Up to 160 W must pass from a pump's aluminium base into 15 l/h of water at 15 °C and 3 bar, through this part. It sits in a notch 16.5 mm high, with a flat roof and a flat back wall; two M4 threads, 10 mm deep, open downwards in the roof, 16 mm out from the wall and 17.5 mm to either side of the middle. The pump's body above ends on a circle of 149 mm diameter, whose centre lies 47 mm behind the wall, and nothing but fittings and hoses should stick out beyond it. An elbow fitting with a G1/8 thread 6 mm long and a 12 mm hexagon screws into each end; 1,500 a year.

The water warms by 160/(0.00417 × 4,186) = 9 K, but on 15 l/h a single 6 mm bore is not enough. The flow in it is laminar, at a Reynolds number of about 900, and takes up about 2,000 W/m²K over 9 cm² of wetted bore: 160/(2,000 × 0.0009) = 89 K. The bore's wall would stand near 110 °C and the base above that, hotter than the pump's bake-out at 100 °C. So seven 2 mm bores join the threaded holes: one in the middle and six round it on a 5.6 mm circle, drilled from both ends through the 8.8 mm core holes, whose floors are milled flat so that the drill starts true. Over their 38.6 mm they wet 17 cm², and the flow, still laminar, takes up about 2,400 W/m²K: 160/(2,400 × 0.0017) = 39 K, so the wall stays near 60 °C on the same 15 l/h. Together they are as wide as a 5.3 mm bore; a strainer in the supply must keep grit out of them. All seven run straight from one G1/8 thread to the other, so they need no plugs.

The block is 60 x 21 x 16 mm. Its outer corners lie 74.3 mm from the pump's axis, just inside the body's 74.5, and it leaves 0.5 mm free under itself, so the screws pull its top face flat against the roof. The middle bore sits 8 mm from the back and 8 mm from the top, with about 3 mm of wall round the threads.

The two M4 screws go up from below, beside the water, with their heads sunk 4.5 mm. The thinnest metal between the sunk heads and the water is about 1.4 mm.

Aluminium 6061 conducts well and mills fast from bar. Nickel plating protects it from the water and the brass fittings; it is electroless, to coat the narrow bores right through.

The model, in CadQuery:

```python
"""Cooling block."""

import cadquery as cq


def core(thread):
    return round((thread[0] - thread[1]) * 20) / 20


def tapped(thread, depth):
    """A tapped hole down from z = 0, drilled three pitches deeper."""
    end = depth + 3 * thread[1]
    return (
        cq.Workplane("XY")
        .circle(thread[0] / 2)
        .extrude(-depth)
        .union(cq.Workplane("XY").circle(core(thread) / 2).extrude(-end))
    )


G1_8 = (9.73, 0.907)
M4_CLEAR = 4.5
M4_HEAD_D = 7.5
M4_HEAD_H = 4.5
BLOCK_L = 60
BLOCK_W = 21
BLOCK_H = 16
WATER_D, WATER_Y, WATER_DEPTH = 2, -8, 8  # from the block's back
WATER_PCD, WATER_RING = 5.6, 6  # bores round the middle one
BLOCK_BOLTS = [(-17.5, -16), (17.5, -16)]

block = (
    cq.Workplane("XY")
    .box(BLOCK_L, BLOCK_W, BLOCK_H, centered=(True, False, False))
    .translate((0, -BLOCK_W, -BLOCK_H))
)

# water bores, six round one, between a tapped hole at each end
block = block.cut(
    cq.Workplane("YZ", origin=(-BLOCK_L / 2, WATER_Y, -BLOCK_H / 2))
    .circle(WATER_D / 2)
    .polarArray(WATER_PCD / 2, 0, 360, WATER_RING)
    .circle(WATER_D / 2)
    .extrude(BLOCK_L)
)
for side in (-1, 1):
    block = block.cut(
        tapped(G1_8, WATER_DEPTH)
        .rotate((0, 0, 0), (0, 1, 0), side * 90)
        .translate((side * BLOCK_L / 2, WATER_Y, -BLOCK_H / 2))
    )

# bolt holes, heads sunk in the underside; y is flipped on the inverted workplane
underside = cq.Workplane("XY", origin=(0, 0, -BLOCK_H)).workplane(invert=True)
block = (
    block.copyWorkplane(underside)
    .pushPoints([(x, -y) for x, y in BLOCK_BOLTS])
    .cboreHole(M4_CLEAR, M4_HEAD_D, M4_HEAD_H)
)

result = block
```
